- Weatherproof outer skin of an upright high-voltage bushing on a cabinet roof.
- Datum: underside of the bushing's flange, on its axis; z up, mm.
- Bonds to a cast epoxy core 40 across, from the flange's top at z = 13 up to the core's end at z = 246.
- Four M8 bolts, 25 long, on a 100 circle hold the flange. They must lift out past this part; their heads end at z = 20.3.
- Duty: 12 kV class, outdoors in rain, dirt and sun, -40 to +40 °C.
- Surface path from terminal to flange: at least 370, which is 31 mm per kV.
- 200 a year.

A plain sleeve would give only 233 mm of surface path, so it needs sheds. Silicone sheds water and stands sun, and can be injected straight on to the primed epoxy, which leaves no gap for damp.

The sleeve is 4 mm thick. Four sheds, 98 and 116 mm across in turn and 40 mm apart, bring the path to about 440 mm. The alternating size keeps water that drips off a wide rim from bridging to the one below.

Each shed tapers from 9 mm at the root to 3.5 mm at the rim. The top slopes outwards to drain, and the underside falls 2 mm towards the rim, so that drops leave there. Edges are rounded 1.5 mm.

The lowest shed begins at z = 65. A flange bolt drawn fully out has its head at about z = 45, so it clears.

The part in OpenSCAD (millimetres):

```openscad
// Bushing sheds.

$fn = 128;

FLANGE_T = 13;
BUSHING_D = 48;
BUSHING_CORE = 40;
BUSHING_UP = 246;
SHED_DS = [98, 116, 98, 116];
SHED_FIRST = 67;
SHED_PITCH = 40;
SHED_ROOT = 9;
SHED_RIM = 3.5;
SHED_DROOP = 2;
SHED_R = 1.5;

r = BUSHING_D / 2;
over = 2 * SHED_R;  // extra stock, trimmed off to leave the bore and end corners sharp

flank = [
    for (k = [0 : len(SHED_DS) - 1])
        let (d = SHED_DS[k], z = SHED_FIRST + k * SHED_PITCH)
        each [
            [r, z],
            [d / 2, z - SHED_DROOP],
            [d / 2, z - SHED_DROOP + SHED_RIM],
            [r, z + SHED_ROOT]
        ]
];

// Rounds the outer and inner corners of a 2D shape
module fillet(radius) {
    offset(r = radius) offset(delta = -radius)
        offset(r = -radius) offset(delta = radius)
            children();
}

module profile() {
    intersection() {
        fillet(SHED_R)
            polygon(concat(
                [[BUSHING_CORE / 2 - over, FLANGE_T - over], [r, FLANGE_T - over]],
                flank,
                [[r, BUSHING_UP + over], [BUSHING_CORE / 2 - over, BUSHING_UP + over]]
            ));
        translate([BUSHING_CORE / 2, FLANGE_T])
            square([max(SHED_DS) / 2, BUSHING_UP - FLANGE_T]);
    }
}

rotate_extrude() profile();
```
